When a circuit breaker opens under fault, the arc's foot must leave the moving contact and travel to the rear of a stack of steel plates. From the rail's middle (x up) and face (y forward), this part is joined to a bimetal strip's face at x -23.9 between y 6 and 12, passes close to the open contact's tip, which is rounded at 0.7 mm about (-16.6, 22.4), and ends under the plates, which span x -1 to 18 and begin at y 4.45, in case notches 6.2 mm wide and 1.4 mm high at y 2.9 from x 17 to 20. On the way it must clear a ceramic sleeve of 7.2 mm diameter at (-16.2, 9.6), 2 mm pegs at (-18.2, 16) and (-10.5, 5.8) and the case's wall at y 1.3, while it carries up to 10 kA for a few milliseconds.

Current flows here only while an arc burns, so steel will do; it stands the arc's heat better than copper. I stamp it from DC01 strip, 1 mm thick and 6 mm wide to suit the notches, and copper plate it so that the arc's foot runs freely.

From the weld the strip rises to a rounded peak about 1.45 mm from the open contact's tip, where the arc can jump across. It then slopes straight down over the sleeve, which it clears by 1 mm, and over both pegs. The last stretch lies flat at y 3, almost 1 mm behind the lowest plate, and ends at x 19.5 in the notches.

All bends have an inner radius of 1.5 mm. That is easy on the strip, and leaves no sharp edge across the way where the arc could hang.

The model, in FreeCAD:

```python
"""Runner."""

import math

import FreeCAD as App
import Part
from FreeCAD import Vector

STRIP_W = 6
HORN_END = 19.5
ROOT_X = -24.5
ROOT_TOP = 12
BIMETAL_T = 0.6
BIMETAL_FROM = 6
RUNNER_T, RUNNER_BEND, RUNNER_Y = 1, 1.5, 3
RUNNER_X = ROOT_X + BIMETAL_T + RUNNER_T / 2
RUNNER = [(RUNNER_X, BIMETAL_FROM), (RUNNER_X, ROOT_TOP), (-19, 22.2), (-5, RUNNER_Y), (HORN_END, RUNNER_Y)]
points = [Vector(x, y, -STRIP_W / 2) for x, y in RUNNER]
thickness = RUNNER_T
inner = RUNNER_BEND
width = STRIP_W


def left(d):
    """The direction d turned a quarter turn to the left."""
    return Vector(-d.y, d.x, 0)


def side(offset):
    """Edges of the bent centre line, moved to its left by offset."""
    radius = inner + thickness / 2
    dirs = [(q - p).normalize() for p, q in zip(points, points[1:])]
    edges = []
    start = points[0] + left(dirs[0]) * offset
    for corner, d1, d2 in zip(points[1:-1], dirs, dirs[1:]):
        half = d1.getAngle(d2) / 2
        setback = radius * math.tan(half)
        inward = (d2 - d1).normalize()
        along = (d1 + d2).normalize()
        bend_start = corner - d1 * setback + left(d1) * offset
        bend_mid = corner + inward * (radius / math.cos(half) - radius) + left(along) * offset
        bend_end = corner + d2 * setback + left(d2) * offset
        edges.append(Part.LineSegment(start, bend_start).toShape())
        edges.append(Part.Arc(bend_start, bend_mid, bend_end).toShape())
        start = bend_end
    end = points[-1] + left(dirs[-1]) * offset
    edges.append(Part.LineSegment(start, end).toShape())
    return edges


first = left((points[1] - points[0]).normalize()) * (thickness / 2)
last = left((points[-1] - points[-2]).normalize()) * (thickness / 2)
start_cap = Part.LineSegment(points[0] - first, points[0] + first).toShape()
end_cap = Part.LineSegment(points[-1] + last, points[-1] - last).toShape()

outline = Part.Wire(side(thickness / 2) + [end_cap] + side(-thickness / 2)[::-1] + [start_cap])
result = Part.Face(outline).extrude(Vector(0, 0, width))
Part.show(result)
```
